A lift table's scissor arms pivot at the front of its base on a cross shaft, and each arm sits between two of these lugs. Sizes are from the shaft's axis.
- The shaft is 20 mm nominal and must line up through four lugs.
- The base there is a bent steel sheet: its floor lies 24 mm below the axis and its wall 26.5 mm ahead, with an inside bend radius of 5 mm. The lug is fixed to both.
- Each lug takes about 8.5 kN, nearly all of it forward, when the cylinder pushes its hardest.
- The arm beside it swings from 5 to 45 degrees above the horizontal, toward the rear.
- Another arm, when lowered, passes 30 mm above the axis.
- Painted, indoors.
- 8,000 a year.

The load points at the wall, so the lug should bear on it squarely. I cut it from 12 mm S355 plate with a flat front edge, 40 mm of which meets the wall, and a flat foot on the floor. A 6 mm chamfer between the two clears the bend's radius.

The top is rounded at 22 mm about the shaft, which leaves 12 mm of metal round the hole and stays under the passing arm. The back slopes down to a heel 34 mm behind the axis, to lengthen the floor weld.

Bearing pressure is 8500 / (20 x 12) = 35 MPa, which is low for this steel. Welding will pull four separate lugs out of line, so the laser leaves the hole small and all four are reamed together afterwards.

The part in CadQuery (millimetres):

```python
"""Base lug."""

from math import acos, atan2, cos, hypot, pi, sin
import cadquery as cq

PIN_D = 20
PIVOT = (423, 195)
OUTER_T = 12
PLATE_T = 5
RAIL_H = 48
DECK_L = 905
DECK_T = 3
REAR_X = -470
FRONT_X = DECK_L / 2 - DECK_T + PLATE_T
RAIL_ENDS = (REAR_X + PLATE_T, FRONT_X - PLATE_T)
LUG_R = 22
LUG_HEEL = 34
LUG_CHAMFER = 6

hole = PIN_D  # as reamed after welding; the laser cuts it smaller

front, floor = RAIL_ENDS[1] - PIVOT[0], -RAIL_H / 2

# Where the sloping back edge from the heel touches the round top
touch = pi + atan2(-floor, LUG_HEEL) - acos(LUG_R / hypot(LUG_HEEL, floor))

result = (
    cq.Workplane("XY")
    .moveTo(-LUG_HEEL, floor)
    .lineTo(front - LUG_CHAMFER, floor)
    .lineTo(front, floor + LUG_CHAMFER)
    .lineTo(front, LUG_R)
    .lineTo(0, LUG_R)
    .tangentArcPoint((LUG_R * cos(touch), LUG_R * sin(touch)), relative=False)
    .close()
    .moveTo(0, 0)
    .circle(hole / 2)
    .extrude(OUTER_T / 2, both=True)
)
```
